This housing joins a welding robot's lower arm to its turning forearm. 300 a year. Origin on the elbow axis x; y rearward, z up; mm.

- Elbow reducer: Ø151 body, Ø183 flange seated at x −46, twelve M8 on Ø168. The arm sweeps past at x −84. Motor at x 50: Ø110 pilot, four M8 on Ø145.
- Forearm reducer: axis along y at z 250, Ø110 body seated at y −185, eight M5 on Ø130. Shaft seal Ø150 × 12 from y −241.
- Its motor: axis at x 64, z 96, on a plate at y −137 that slides to tension the belt, held by three M5 at (x, z) = (42.4, 147.5), (55.3, 38.1), (110.7, 61.1). The belt, just behind, goes on last.
- Rear cover of the belt room: Ø176 at y −70, six M5 on Ø156.
- Feeder shelf at z 360: M8 at (−18, −97), (8, −97), (−18, −80); M12 at (34, −88).
- Harness bracket: two M6, 18 apart on a line out from the elbow axis, around y −60, z 118, at x −76.
- Loads: 1500 N m about x; 980 N m bending at the forearm reducer. Keep it light.

Two axes cross at right angles, 250 mm apart, each with a closed room behind its reducer. That shape wants a casting. The part rides at the end of an arm, so it is aluminium A356, sand-cast at this volume, with one core for the belt room and one for the grease room.

A Ø212 boss surrounds the elbow reducer and leaves over 10 mm round its Ø186 clearance. It ends at x −81, 3 mm short of the passing arm. A Ø182 barrel holds the forearm reducer, with 11 mm of wall round the belt room. A web ties boss to barrel; it is pocketed from the open side down to a 12 mm floor, so its rim carries the bending.

A slanting case runs from the barrel to the motor. The belt has to go on last, so there is a Ø56 window behind the motor pulley, bored for a rubber cap.

Sides draft away from the parting plane. Seats, pads and threads are milled from six sides.

CAD program (CadQuery, mm):

```python
"""Elbow housing."""

import math
import cadquery as cq


class Holes:
    """Like holes in a face that looks along way. Places are (y, z) on an X face, (x, z) on a Y face and (x, y) on a Z face."""

    def __init__(self, way, level, at, d, depth, kind):
        self.way, self.level, self.at = way, level, at
        self.d, self.depth = d, depth
        self.kind = kind  # tap, tap through, ream


class Bore:
    """A stepped seat. Each step is (diameter, depth), with a third number, the lead-in chamfer of its mouth, where it is a fit."""

    def __init__(self, way, level, at, steps):
        self.way, self.level, self.at, self.steps = way, level, at, steps


class Servo:
    def __init__(self, name, pilot, pcd):
        self.name = name
        self.pilot = pilot  # diameter, height
        self.pcd = pcd


class Reducer:
    """Along its own z from the seat of the case toward the output."""

    def __init__(self, name, steps, case_ring):
        self.name = name
        self.steps = steps  # of the case: diameter, end
        self.case_ring = case_ring  # bolt circle, count, screw


def ring(pcd, count, start=None, at=(0, 0)):
    """Even places on a circle, straddling the first axis unless a start angle is given."""
    turns = [math.radians((180 / count if start is None else start) + 360 * k / count) for k in range(count)]
    return [(at[0] + pcd / 2 * math.cos(t), at[1] + pcd / 2 * math.sin(t)) for t in turns]


def swung(points, angle, at=(0, 0)):
    c, s = math.cos(math.radians(angle)), math.sin(math.radians(angle))
    return [(at[0] + p[0] * c - p[1] * s, at[1] + p[0] * s + p[1] * c, *p[2:]) for p in points]


def oblong(a0, a1, b0, b1, radius=0):
    return [(a0, b0, radius), (a1, b0, radius), (a1, b1, radius), (a0, b1, radius)]


WAYS = {"+X": (1, 0, 0), "-X": (-1, 0, 0), "+Y": (0, 1, 0), "-Y": (0, -1, 0), "+Z": (0, 0, 1), "-Z": (0, 0, -1)}
PITCH = {3: 0.5, 4: 0.7, 5: 0.8, 6: 1, 8: 1.25, 10: 1.5, 12: 1.75, 16: 2, 30: 2}
TAP_DRILL = {3: 2.5, 4: 3.3, 5: 4.2, 6: 5, 8: 6.8, 10: 8.5, 12: 10.2, 16: 14}
DRAFT = 1.5
LEAD = 0.5
ELBOW_RISE = 250
AXIS = (0, 0)
J4_AT = (0, ELBOW_RISE)
MID = Servo("AC servo motor 130 frame 2.2 kW 7.2 Nm at 3000 rpm, 400 V, 4000 rpm at most, with 24 V brake of 12 Nm and absolute encoder", (110, 6), 145)
RV3 = Reducer("cycloidal reducer size 60N, 102.17:1", ((151, 0), (183, 20), (150, 45)), (168, 12, 8))
SW4 = Reducer("hollow strain wave reducer size 32, 50:1, with crossed roller bearing", ((110, 0), (142, 18)), (130, 8, 5))
ZERO_HOLE = (4, 6)  # one each side of a joint: a two-pin gauge enters both with the arm upright, the elbow square and the wrist straight
BELT_SLACK = 8
CLAMP_FEET = [(-9, 0), (9, 0)]  # two screws under the harness hold a bracket's aim
BOSS_FAR = -81
J3_SEAT_X = -46
ELBOW_R, ELBOW_FACE, J3_MOTOR_X = 106, 8, 50
BARREL_R, BARREL_FRONT, BARREL_REAR, J4_SEAT_Y, PAD_TOP = 91, -241, -70, -185, 360
CASE_TURN = 22.5
J4_BELT = 166.9
CASE_FRONT = -134
CASE_REAR = -72
J4_PLATE_Y = -137
J4_BELT_Y = -127
J4_PULLEY_WAY = 62
J4_SEAL = (125, 150, 12)
J4_MOTOR_AT = swung([(0, -J4_BELT)], CASE_TURN, J4_AT)[0]
J4_PLATE_SCREWS = [(0, 56), (-30, -50), (30, -50)]
J4_PLATE_OUTLINE = [(-44, -66, 8), (44, -66, 8), (44, 41, 4), (0, 69, 12), (-44, 41, 4)]
ELBOW_WEB = [(-100, -14), (-166, 50, 200), (-225, 93, 150), (-272, 114, 8), (-272, 148, 8), (-236, 150), (-236, 232), (-76, 232), (-76, 150, 60), (-20, 98), (0, 0)]
ELBOW_POCKET = [(-116, 28, 8), (-160, 68, 60), (-219, 107, 60), (-256, 124, 5), (-256, 136, 5), (-90, 150, 8), (-66, 104, 8)]
SHELF_SCREWS, EYE_AT = [(-18, -97), (8, -97), (-18, -80)], (34, -88)
J3_SEAT = Bore("-X", BOSS_FAR, AXIS, ((186, J3_SEAT_X - BOSS_FAR), (RV3.steps[0][0], 58, LEAD)))
J3_MOTOR_SEAT = Bore("+X", J3_MOTOR_X, AXIS, ((MID.pilot[0], J3_MOTOR_X + 4, LEAD),))
J4_SEAT = Bore("-Y", BARREL_FRONT, J4_AT, ((J4_SEAL[1], J4_SEAL[2], LEAD), (144, J4_SEAT_Y - BARREL_FRONT), (SW4.steps[0][0], 76, LEAD)))
ELBOW_CLAMP_SPOT = Bore("-X", -78, (-60, 118), ((56, 2),))  # it stands in line with the arm at the middle of the range of J3
ELBOW_CLAMP_TURN = math.degrees(math.atan2(*ELBOW_CLAMP_SPOT.at[::-1]))
ELBOW_CLAMP_TAPS = Holes("-X", ELBOW_CLAMP_SPOT.level + 2, swung(CLAMP_FEET, ELBOW_CLAMP_TURN, ELBOW_CLAMP_SPOT.at), 6, 17, "tap")
BELT_CAP = (62, 8)  # over the window through which the J4 belt is hooked on and seen
BELT_WINDOW = Bore("+Y", CASE_REAR, swung([(0, 25)], CASE_TURN, J4_MOTOR_AT)[0], ((BELT_CAP[0] + 8, 3), (BELT_CAP[0], 3 + BELT_CAP[1], LEAD), (BELT_CAP[0] - 6, 15)))
ELBOW_ZEROS = [Holes("+Y", 104.5, [(-66, 0)], *ZERO_HOLE, "ream"), Holes("+Z", PAD_TOP - 1, [(0, -226)], *ZERO_HOLE, "ream")]
J3_TAPS = Holes("-X", J3_SEAT_X, ring(*RV3.case_ring[:2]), 8, 18, "tap")
J3_MOTOR_TAPS = Holes("+X", J3_MOTOR_X, ring(MID.pcd, 4), 8, 18, "tap")
J3_GREASE_IN = Holes("-Z", -67, [(30, 0)], 8, 13, "tap through")
J4_TAPS = Holes("-Y", J4_SEAT_Y, ring(*SW4.case_ring[:2], at=J4_AT), 5, 14, "tap")
J4_PLATE_TAPS = Holes("-Y", J4_PLATE_Y, swung(J4_PLATE_SCREWS, CASE_TURN, J4_MOTOR_AT), 5, 12, "tap")
BELT_COVER_TAPS = Holes("+Y", BARREL_REAR, ring(156, 6, at=J4_AT), 5, 10, "tap")
SHELF_TAPS = [Holes("+Z", PAD_TOP, SHELF_SCREWS, 8, 15, "tap"), Holes("+Z", PAD_TOP, [EYE_AT], 12, 18, "tap")]


def spot(way, level, at=AXIS):
    return {"X": (level, at[0], at[1]), "Y": (at[0], level, at[1]), "Z": (at[0], at[1], level)}[way[1]]


def sheet(way, level):
    """A workplane across way, with the places of its face as local coordinates."""
    return cq.Workplane({"X": "YZ", "Y": "XZ", "Z": "XY"}[way[1]], origin=spot(way, level))


def pulled(sketch, way, length):
    """Extrudes along way, whichever side the workplane looks to."""
    return sketch.extrude(length * sketch.plane.zDir.dot(cq.Vector(WAYS[way])))


def outline(plane, corners):
    """A closed outline on a workplane; a third number rounds a corner."""
    points, turns = [cq.Vector(c[0], c[1]) for c in corners], []
    for k, (p, c) in enumerate(zip(points, corners)):
        if len(c) > 2 and c[2]:
            a, b = (points[k - 1] - p).normalized(), (points[(k + 1) % len(points)] - p).normalized()
            half = math.acos(a.dot(b)) / 2
            turns.append((p + a * (c[2] / math.tan(half)), p + (a + b).normalized() * (c[2] / math.sin(half) - c[2]), p + b * (c[2] / math.tan(half))))
        else:
            turns.append((p,))
    last = turns[0][-1]
    drawn = plane.moveTo(last.x, last.y)
    for turn in turns[1:] + turns[:1]:
        if (turn[0] - last).Length > 1e-6:
            drawn = drawn.lineTo(turn[0].x, turn[0].y)
        if len(turn) > 1:
            drawn = drawn.threePointArc((turn[1].x, turn[1].y), (turn[2].x, turn[2].y))
        last = turn[-1]
    return drawn.close()


def inset(corners, t):
    """The outline drawn in by t all round, its round corners staying concentric."""
    points = [cq.Vector(c[0], c[1]) for c in corners]
    after = points[1:] + points[:1]
    side = math.copysign(1, sum(p.x * q.y - q.x * p.y for p, q in zip(points, after)))
    moved = []
    for k, (p, q, c) in enumerate(zip(points, after, corners)):
        a, b = (p - points[k - 1]).normalized(), (q - p).normalized()
        step = side * t / (1 + a.dot(b))
        bend = math.copysign(1, side * (a.x * b.y - a.y * b.x))
        radius = c[2] - bend * t if len(c) > 2 and c[2] else 0
        moved.append((p.x - (a.y + b.y) * step, p.y + (a.x + b.x) * step, radius))
    return moved


def prism(way, level, corners, length):
    return pulled(outline(sheet(way, level), corners), way, length)


def tapered(way, level, corners, length, taper):
    """A prism that narrows along way."""
    far = level + length * sum(WAYS[way])
    near_wire = outline(sheet(way, level), corners).val()
    far_wire = outline(sheet(way, far), inset(corners, length * math.tan(math.radians(taper)))).val()
    return cq.Workplane(obj=cq.Solid.makeLoft([near_wire, far_wire], True))


def drafted(corners, up, down):
    """A block on the parting at x = 0 whose sides draw both ways."""
    halves = [tapered(way, 0, corners, high, DRAFT) for way, high in (("+X", up), ("-X", down)) if high]
    return halves[0].union(halves[1]) if len(halves) > 1 else halves[0]


def spun(points, way="+Z", level=0, at=AXIS):
    """A round body from (radius, height) corners, heights along way."""
    out = cq.Vector(0, 1, 0) if way[1] == "X" else cq.Vector(1, 0, 0)
    plane = cq.Plane(spot(way, level, at), out, out.cross(cq.Vector(WAYS[way])))
    return outline(cq.Workplane(plane), points).revolve(360, (0, 0, 0), (0, 1, 0))


def cutters(feature):
    """What a Holes or a Bore takes away."""
    if isinstance(feature, Bore):
        points, top = [(0, 0)], 0
        for d, depth, *lead in feature.steps:
            points += [(d / 2 + lead[0], -top), (d / 2, -top - lead[0])] if lead else [(d / 2, -top)]
            points, top = points + [(d / 2, -depth)], depth
        return [spun(points + [(0, -top)], feature.way, feature.level, feature.at)]
    steps = [(feature.d, feature.depth + (1 + 0.3 * feature.d) * (feature.kind == "ream"))]
    if feature.kind == "tap":
        steps.append((TAP_DRILL[feature.d], feature.depth + 3 * PITCH[feature.d]))
    return [pulled(sheet(feature.way, feature.level).pushPoints(feature.at).circle(d / 2), feature.way, -depth) for d, depth in steps]


def machine(piece, *features):
    """Cuts seats and holes into the piece."""
    for feature in features:
        for cutter in cutters(feature):
            piece = piece.cut(cutter)
    return piece


def case_outline(high, low, end):
    """Of the slanting belt case: half widths at the barrel and at the motor, and its length past the motor."""
    return swung([(-high, J4_BELT - 60), (-low, -end), (low, -end), (high, J4_BELT - 60)], CASE_TURN, J4_MOTOR_AT)


# the skin
_, heel, toe, shoulder = case_outline(63, 52, 68)
elbow = (
    prism("+Y", CASE_FRONT - 2, [(0, 8), heel, (*toe, 6), shoulder, J4_AT], CASE_REAR - CASE_FRONT + 4)
    .intersect(tapered("+X", 0, oblong(CASE_FRONT, CASE_REAR, -20, 300), 150, 1.2))
    .union(drafted(oblong(CASE_REAR - 6, -60, 18, 56), J3_MOTOR_X - 6, 0))
    .union(prism("+Y", J4_PLATE_Y, swung(J4_PLATE_OUTLINE, CASE_TURN, J4_MOTOR_AT), 10))
    .union(pulled(sheet("+Y", BARREL_FRONT).pushPoints([J4_AT]).circle(BARREL_R), "+Y", BARREL_REAR - BARREL_FRONT))
    .union(drafted(ELBOW_WEB, 0, 78))
    .cut(tapered("-X", -12, ELBOW_POCKET, 67, -DRAFT))
    .union(spun([(0, BOSS_FAR), (ELBOW_R - 2.5, BOSS_FAR), (ELBOW_R, 0), (ELBOW_R - 0.5, ELBOW_FACE, 5), (84, ELBOW_FACE + 8), (0, ELBOW_FACE + 8)], "+X"))
    .union(drafted(oblong(-67, 67, -67, 67, 12), J3_MOTOR_X, 0))
    .union(drafted(oblong(BARREL_FRONT + 3, -204, 320, PAD_TOP - 1, 3), 21, 21).faces("<X or >X").edges().fillet(2))  # zero mark pad
    .union(drafted(oblong(-108, BARREL_REAR - 1, 310, PAD_TOP + 4), 50, 32))  # pad for the feeder shelf
    .cut(prism("+Z", PAD_TOP, oblong(-40, 60, -112, -60), 10))
)

# the belt room with its tunnel to the J4 motor, and the grease room of J3
r = J4_PULLEY_WAY / 2
belt_room = (
    spun([(0, -166), (80, -166, 6), (80, -86, 6), (66, -86), (66, BARREL_REAR + 6), (0, BARREL_REAR + 6)], "+Y", 0, J4_AT)
    .union(prism("+Y", J4_BELT_Y - 1, [(*c, 30 * (k in (1, 2))) for k, c in enumerate(case_outline(45, 35, 35))], 42))
    .union(prism("-Y", J4_BELT_Y, swung(oblong(-r, r, -r, r + BELT_SLACK - 2, r), CASE_TURN, J4_MOTOR_AT), 16))  # the motor's pulley goes in and slides here
)
grease_room = spun([(0, -30), (70, -30), (70, -4, 6), (52.5, 0, 6), (52.5, J3_MOTOR_X + 6), (0, J3_MOTOR_X + 6)], "+X")
elbow = elbow.cut(belt_room).cut(grease_room)

elbow = machine(elbow, J3_SEAT, J3_MOTOR_SEAT, J4_SEAT, BELT_WINDOW, ELBOW_CLAMP_SPOT, *ELBOW_ZEROS)
elbow = machine(elbow, J3_TAPS, J3_MOTOR_TAPS, J4_TAPS, J4_PLATE_TAPS, BELT_COVER_TAPS, ELBOW_CLAMP_TAPS, J3_GREASE_IN, *SHELF_TAPS)

result = elbow
```
